- 8,000 a year, for the finger drives of a robot hand. The slider carries the push of a ball nut to a link.
- Datum: the screw's axis, z along it.
- Nut: 8 mm diameter, with two ears 3 mm wide and 1 mm high at one end and a screwed ring, 1.4 mm long, at the other. It must be able to find its own axis, 0.1 mm each way.
- Guide: a fixed 3 mm rod at (2.3, 6.3), in a pressed bush of 3.5 mm outside diameter.
- Link: a ball eye centred at (1.3, -8.5), held by an M2 screw along x. Its collar's face is 1.7 mm from the ball's centre.
- Half of the drives are mirror images, with screws 10.2 mm apart.
- Travel: 20 mm between faces 31.2 mm apart.
- Load: 165 N either way, greased, indoors.

Seen along the screw, nut, guide and link lug make one constant outline. I extrude that outline in 6061-T6, saw it up and mill the lengths to 9 mm. At 8,000 a year this saves milling the profile each time. Hard anodising protects the faces that the ears push on.

With the nut's ring the slider takes 10.4 mm, which leaves 20.8 mm of travel. The nut's bore is 8.2 mm and the ear notches are 3.2 mm wide, so the nut floats 0.1 mm each way. Both ends are notched: turned over, the same piece serves the mirrored drive. Its body is 9.6 mm across, so two neighbours pass with 0.6 mm between them.

The link pulls 8.6 mm off the screw, which tips the slider with 165 x 8.6 = 1.4 N m. The guide's bush takes that over the full 9 mm, at about 35 MPa on its edges. The lug is 3.6 mm thick and tapped through.

CAD program (CadQuery, mm):

```python
"""Front slider."""

import math
import cadquery as cq

SEAT = -0.01
LINER = 0.25
NUT_D = 8.0
NUT_EARS = (3.0, 1.0)
NUT_FLOAT = 0.1
SLIDER_R, SLIDER_LENGTH, GUIDE_D, GUIDE_EYE = 4.8, 9.0, 3.0, 2.5
GUIDE_OFFSET = (2.3, 6.3)  # from the screw's axis
BALL_WIDTH = 2.8
BALL_COLLAR = (3.6, 0.3)  # spreads the clamping force of a ball's screw
FRONT_SCREW = (5.1, -6.0)
LOWER_BALL = (6.4, -14.5)
SIDES = (1, -1)

BUSH_SEAT = GUIDE_D + 2 * LINER + SEAT
BALL_SEAT = BALL_WIDTH / 2 + BALL_COLLAR[1]
EAR_NOTCH = NUT_EARS[0] + 2 * NUT_FLOAT
LUG_FACE = (LOWER_BALL[0] - FRONT_SCREW[0] - BALL_SEAT, LOWER_BALL[1] - FRONT_SCREW[1])

top = SLIDER_LENGTH / 2
gx, gy = GUIDE_OFFSET
x, y = LUG_FACE

barrel = cq.Workplane("XY", origin=(0, 0, -top)).circle(SLIDER_R).extrude(SLIDER_LENGTH)
guide_eye = (
    cq.Workplane("XY", origin=(gx / 2, gy / 2, -top))
    .slot2D(math.hypot(gx, gy) + 2 * GUIDE_EYE, 2 * GUIDE_EYE, math.degrees(math.atan2(gy, gx)))
    .extrude(SLIDER_LENGTH)
)
lug = (
    cq.Workplane("XY", origin=(x - 3.6, y - 2.1, -top))
    .box(3.6, 2.1 - y, SLIDER_LENGTH, centered=False)
    .edges("|Z").edges("<Y").fillet(0.6)
)
body = barrel.union(guide_eye).union(lug)

# Across an end of a slider: the nut's ears push on its floor, and its walls keep the nut from turning.
for end in SIDES:  # left and right ones stand opposite ways up
    notch = cq.Workplane("XY", origin=(0, 0, end * top)).box(60, EAR_NOTCH, 2 * NUT_EARS[1])
    body = body.cut(notch)

# The nut's bore
body = body.cut(
    cq.Workplane("XY", origin=(0, 0, -top)).circle(NUT_D / 2 + NUT_FLOAT).extrude(SLIDER_LENGTH + 0.5)
)

# The guide's bush seat, with its lead-in
below_guide = cq.Plane(origin=(gx, gy, -top), xDir=(1, 0, 0), normal=(0, 0, -1))
body = (
    body.copyWorkplane(cq.Workplane(below_guide))
    .pushPoints([(0, 0)])
    .cskHole(BUSH_SEAT, BUSH_SEAT + 2 * 0.2, 90)
)

# The tapped hole for the ball's screw
result = body.cut(cq.Workplane("YZ", origin=(x, y, 0)).circle(2 / 2).extrude(-4.6))
```
